Two places in a small drone need something soft, and one blank should serve both, which makes 200,000 a year. In the first it covers an air pressure sensor on a circuit board, under a fixed deck 3.4 mm above the board, where it must let the pressure through but keep gusts and light off; in the second it fills a gap of 2.45 mm between two ribs and the 6 x 4 mm back of a camera, and must press the camera lightly onto its seat for years of vibration.

The pressure sensor settles the material: open-cell foam lets the pressure through slowly and damps gusts, which closed cells would not do. It comes in sheets, so the blanks are cut with a steel-rule die, and adhesive holds them.

The thickness follows from the camera. At 3.5 mm free, the pad is squeezed to 2.45 mm there, by 30 %, which keeps a light push on the camera. Over the board the same 3.5 mm just fills the 3.4 mm, and the sensor sinks into it.

A square of 6 mm covers the camera's back. Its corners are rounded by 0.5 mm.

The part in CadQuery (millimetres):

```python
"""Barometer pad. At its free thickness. The same blank lies behind the front camera."""

import cadquery as cq

PAD_SIZE = 6
PAD_T = 3.5

result = (
    cq.Workplane("XY")
    .box(PAD_SIZE, PAD_SIZE, PAD_T, centered=(True, True, False))
    .edges("|Z")
    .fillet(0.5)
)
```
